This bracket joins a folding arm to a drone's plastic body. Put the origin on the arm's axis, x outward; the axis rises 7 degrees from level. Measured level from there, the body's floor is 22 mm below, with a 3.9 mm peg 22 mm inboard and an M4 screw coming up 11 mm to each side of it. A deck takes an M4 screw 10 mm inboard at height 25.5, and a canopy an M3 screw 1.5 mm outboard at 30.8. It also closes a notch in the body's wall, 34.6 mm wide at the floor and 35.9 mm at the rim, 46.5 mm above it; the wall's outer face is 10 to 11 mm outboard. Along the arm, the arm's end butts at x = 31, drawn up by an M32 x 1.5 union nut whose mouth is at x = 18. The arm folds down about a pin 16 mm below the axis, with an M4 thread, 5 mm journal and 7 mm shank, holding an eye stack 18 mm wide, or 18.4 mm with its springs free. A 16 x 8.2 mm plug must pass through. Thrust brings 11 N·m. Yearly: 4,000 with the pin from -y, 2,000 from +y.

Six thousand a year of a shape with a threaded stub, hinge cheeks and three levels of screws suits die casting in A380. The casting is symmetrical, so one die serves both hands and only the machining picks the pin's side.

Thrust pushes on the stub's top and pulls at the pin: 11,040 / 31 = 356 N each. The stub is therefore a thick tube, with about 3 mm between thread root and cable bore. The bore opens from 22 to 24.5 mm, wide enough for the plug's 18 mm diagonal. Below, a slot lets the hinge tongue in and leaves about 290 degrees of thread.

The cheeks are milled 18.6 mm apart, so the stack, 18.4 mm wide with its springs free, goes in with 0.2 mm to spare. The near cheek has the 7 mm bore; the far one has a 5 mm seat, 2 mm deep, and then the M4 thread. Gussets tie the 3 mm front plate to the foot.

The model, in CadQuery:

```python
"""Hinge root. Its origin is on the arm's axis, ARM_R from the drone's upright axis and ARM_Z above the ground; FLOOR_Z, RIM_Z and the other heights in _Z are above the ground too, and CANOPY_SCREW_R and DECK_SCREW_R are radii from the drone's upright axis."""

import math
import cadquery as cq

DIHEDRAL = 7
ARM_R, ARM_Z = 140, 422.5
DRAFT = 1.5  # of mouldings and castings
STOCK = 0.4
WALL = 2.5
FLOOR_Z = 398
RIM_Z = 447
INNER_Z = FLOOR_Z + WALL
PEG_D = 4
SPONGE_GAP = 1.3
CANOPY_Z = RIM_Z + SPONGE_GAP
CANOPY_SCREW_R = 141.5
CANOPY_POST = 5
PIN_DROP, PIN_SHANK_D, PIN_END = 16, 7, 27
PIN_D = 5
PIN_SEAT = -11
PIN_THREAD = 4
THREAD_D = 32
STUB_NECK, STUB_END, STUB_BORE = 14.5, 31, 24.5
ROOT_HALF, ROOT_FOOT, ROOT_BACK, ROOT_PLATE, ROOT_FACE = 17, 3.5, -29, 7.6, 10.6
ROOT_SCREW_X, ROOT_SCREW_Y, ROOT_BOSS_H = -22, 11, 7.5
SLOT_HALF, SLOT_END, SLOT_TOP, SLOT_CORNER = 8.3, -8.5, -6, 3
CHEEK_Y, CHEEK_PLAY = 9, 0.6  # the play lets the eye in with its springs free
PDB_T = 2
PDB_Z = 406
PDB_TOP = PDB_Z + PDB_T
STANDOFF_L = 40
DECK_SCREW_R = 130
DECK_Z = PDB_TOP + STANDOFF_L


def slope(degrees):
    return math.tan(math.radians(degrees))


def tilt(part):
    """From the level to the arm's frame."""
    return part.rotate((0, 0, 0), (0, 1, 0), DIHEDRAL)


def ruled(*sections):
    """A solid between polygons, their heights measured from the floor."""
    wires = [cq.Wire.makePolygon([cq.Vector(*p) for p in points], close=True) for points in sections]
    return cq.Workplane(obj=cq.Solid.makeLoft(wires, True)).translate((0, 0, ROOT_FLOOR))


def keyhole(plane, x, r, half, end):
    """A circle at x, joined to a bar that runs to end."""
    neck = x + math.sqrt(r**2 - half**2)
    return (
        plane.moveTo(end, -half)
        .lineTo(end, half)
        .lineTo(neck, half)
        .threePointArc((x - r, 0), (neck, -half))
        .close()
    )


ROOT_FLOOR = INNER_Z - ARM_Z
ROOT_TOP = CANOPY_Z + CANOPY_POST - ARM_Z
ROOT_TAPS = ((ROOT_TOP, CANOPY_SCREW_R, 3, 0.5, 7), (DECK_Z - ARM_Z, DECK_SCREW_R, 4, 0.7, 8.5))  # for canopy and deck: height, radius, size, pitch, depth


def root_core():
    """The cable way through the hinge root, and the slot for the hinge tongue."""
    length, back = STUB_END + 1 - SLOT_END, 7.5
    r = STUB_BORE / 2
    way = cq.Solid.makeCone(r - (length + back) * slope(DRAFT), r, length + back, cq.Vector(SLOT_END - back, 0, 0), cq.Vector(1, 0, 0))
    half = SLOT_HALF + length * slope(DRAFT)
    slot = (
        cq.Workplane("XY")
        .polyline([(SLOT_END, -SLOT_HALF), (STUB_END + 1, -half), (STUB_END + 1, half), (SLOT_END, SLOT_HALF)])
        .close()
        .extrude(-30)
    )
    return slot.union(way)


def root_casting():
    height = RIM_Z - INNER_Z
    foot = []
    for z in (0, ROOT_FOOT):
        back, half = ROOT_BACK + z * slope(DRAFT - DIHEDRAL), ROOT_HALF - z * slope(2)
        foot.append([(back, -half, z), (ROOT_PLATE, -half, z), (ROOT_PLATE, half, z), (back, half, z)])
    root = ruled(*foot)
    # the plate that closes the body's notch
    faces = ((ROOT_PLATE, ROOT_HALF), (ROOT_FACE, ROOT_HALF - 0.15))
    root = root.union(ruled(*[[(x, -half, 0), (x, half, 0), (x, half + 0.6, height), (x, -half - 0.6, height)] for x, half in faces]))
    # two gussets and two cheeks for the pin, each from its foot to its top: back edge, inner and outer side, height
    gusset = ((-16, 11.6, 14.8, ROOT_FOOT), (ROOT_PLATE - 2, 12.4, 14, height - 14))
    cheek = ((-4.5, 7, 16.6, ROOT_FOOT), (-3.5, 7, 16.3, 12.5))
    for side in (1, -1):
        for rib in (gusset, cheek):
            root = root.union(ruled(*[[(x, side * y0, z), (ROOT_PLATE, side * y0, z), (ROOT_PLATE, side * y1, z), (x, side * y1, z)] for x, y0, y1, z in rib]))
        root = root.union(cq.Workplane(obj=cq.Solid.makeCone(4.8, 4.1, ROOT_BOSS_H - ROOT_FOOT, cq.Vector(ROOT_SCREW_X, side * ROOT_SCREW_Y, ROOT_FLOOR + ROOT_FOOT))))
    # post for the canopy's screw, and behind it the boss that the deck is screwed to
    post = CANOPY_SCREW_R - ARM_R
    tilt_angle = math.radians(DIHEDRAL)
    boss = (DECK_SCREW_R - ARM_R) * math.cos(tilt_angle) + (DECK_Z - ARM_Z - 5) * math.sin(tilt_angle)
    plane = cq.Workplane("XY", origin=(0, 0, 4))
    root = root.union(keyhole(plane, post, 4.7, 4.7, ROOT_PLATE + 1.5).extrude(RIM_Z - ARM_Z - 4, taper=DRAFT))
    root = root.union(cq.Workplane(obj=cq.Solid.makeCone(4, 3.1, ROOT_TOP + ARM_Z - RIM_Z, cq.Vector(post, 0, RIM_Z - ARM_Z))))
    above_deck = cq.Workplane("XY", origin=(0, 0, DECK_Z - ARM_Z)).box(100, 100, 20, centered=(True, True, False))
    deck_boss = keyhole(plane, boss, 4.9, 2.75, post + 1.5).extrude(DECK_Z - ARM_Z, taper=DRAFT).cut(tilt(above_deck))
    # the stub for the union nut's thread
    length = STUB_END - 5
    cone = cq.Solid.makeCone(THREAD_D / 2 + 0.8, THREAD_D / 2 + 0.3, length, cq.Vector(STUB_END + STOCK - length, 0, 0), cq.Vector(1, 0, 0))
    before_plate = cq.Workplane("XY", origin=(ROOT_FACE - 1, 0, 0)).box(40, 60, 60, centered=(False, True, True))
    stub = cq.Workplane(obj=cone).intersect(tilt(before_plate))
    return tilt(root).union(deck_boss).union(stub).cut(root_core())


def make_hinge_root():
    """Its pin goes in from -y."""
    r = THREAD_D / 2
    turned = (
        cq.Workplane("XY")
        .polyline([(STUB_NECK, r), (STUB_END - 1, r), (STUB_END, r - 1), (STUB_END, 0), (STUB_END + 1, 0), (STUB_END + 1, r + 1), (STUB_NECK, r + 1)])
        .close()
        .revolve(360, (0, 0, 0), (1, 0, 0))
    )
    slot = (
        cq.Workplane("XY", origin=(SLOT_END, -CHEEK_PLAY / 2, SLOT_TOP - 20))
        .box(2 * STUB_END, 2 * CHEEK_Y + CHEEK_PLAY, 20, centered=(False, True, False))
        .edges("|Z")
        .fillet(SLOT_CORNER)
    )
    pin = cq.Workplane("XZ", origin=(0, 0, -PIN_DROP))
    root = (
        root_casting()
        .cut(turned)
        .cut(slot)
        .cut(pin.circle(PIN_SHANK_D / 2).extrude(PIN_END))
        .cut(pin.circle(PIN_D / 2).extrude(PIN_SEAT))
        .cut(pin.circle(PIN_THREAD / 2).extrude(-PIN_END))
    )
    for y, d, depth in ((ROOT_SCREW_Y, 4, 3 * ROOT_BOSS_H), (-ROOT_SCREW_Y, 4, 3 * ROOT_BOSS_H), (0, PEG_D, 3 * ROOT_FOOT)):
        hole = cq.Workplane("XY", origin=(ROOT_SCREW_X, y, ROOT_FLOOR)).circle(d / 2).extrude(depth / 2, both=True)
        root = root.cut(tilt(hole))
    for z, radius, size, pitch, deep in ROOT_TAPS:
        top = cq.Workplane("XY", origin=(radius - ARM_R, 0, z))
        root = root.cut(tilt(top.circle(size / 2).extrude(-deep)))
        root = root.cut(tilt(top.circle((size - pitch) / 2).extrude(-deep - 2)))
    return root


result = make_hinge_root()
```
